A tube runs across the front legs of a drone's landing gear and carries a small radar. Design the fitting that joins each end of the tube to a clamp on the leg.

Datum: the clamp's M4 screw; x along the tube, toward the leg.

- The tube is 18 mm outside and 15 mm inside, and ends at x -14. An M4 screw crosses it at x -22, parallel to the clamp's screw.
- The clamp's two halves leave a gap of 6 mm. They are 14 mm high and reach 6 mm past their screw toward the tube.
- The leg leans 15° from square to the tube, and the clamp leans with it in the plane of the gap.
- The leg's surface is 10.5 mm beyond the screw.
- A hard landing pulls or pushes with 130 N along the tube.
- Mud, spray and rinse water.
- We need 600 a year.

The fitting is round at one end and flat at the other, so it is turned from 6061-T6 bar and two flats are milled. It is anodised.

The tube enters a cup with an 18.1 mm bore, 16 mm deep. Outside, the cup is 22 mm, which leaves a wall of about 2 mm, and the M4 screw crosses cup and tube together.

The tongue is 6 mm thick to fill the clamp's gap, and can turn on the M4 screw until it matches the leaning leg. At 15° the clamp's corner reaches x -7.6. The flats therefore run back to x -9, which leaves 1.4 mm. The tip tapers to 8 mm and stops at x 5. At 15° its corner comes nearest to the leg, and stays 4.6 mm short of it.

Strength doesn't decide these sizes: 130 N on a 4 mm screw through 6 mm of metal is about 5 MPa of bearing pressure.

The part in OpenSCAD (millimetres):

```openscad
// Crossbar end. The origin is its pivot.

$fn = 96;

BAR_D = 18;
BAR_CUP_D = 22;
BAR_CUP_L = 16;
BAR_TONGUE = 6;
BAR_TONGUE_ROOT = -9;
CLEARANCE = 4.5; // M4
BAR_HALF = -14; // end of the bar, from the pivot
BAR_SCREW = BAR_HALF - BAR_CUP_L / 2;
eps = 0.5;

// (radius, height) corners
BAR_END_PROFILE = [
    [0, BAR_HALF],
    [BAR_D / 2 + 0.05, BAR_HALF],
    [BAR_D / 2 + 0.05, BAR_HALF - BAR_CUP_L],
    [BAR_CUP_D / 2, BAR_HALF - BAR_CUP_L],
    [BAR_CUP_D / 2, -12],
    [8, -10],
    [8, 1],
    [4, 5],
    [0, 5]
];

// Revolves (radius, height) corners about X.
module turned(points) {
    rotate([0, 90, 0])
        rotate_extrude()
            polygon(points);
}

// A clearance hole along Y, through a given width.
module drill(x, width) {
    translate([x, 0, 0])
        rotate([90, 0, 0])
            cylinder(d = CLEARANCE, h = width + 2 * eps, center = true);
}

difference() {
    turned(BAR_END_PROFILE);

    for (s = [0, 1])
        mirror([0, s, 0])
            translate([BAR_TONGUE_ROOT, BAR_TONGUE / 2, -12])
                cube([10 - BAR_TONGUE_ROOT, 12 - BAR_TONGUE / 2, 24]);

    drill(0, BAR_TONGUE);
    drill(BAR_SCREW, BAR_CUP_D);
}
```
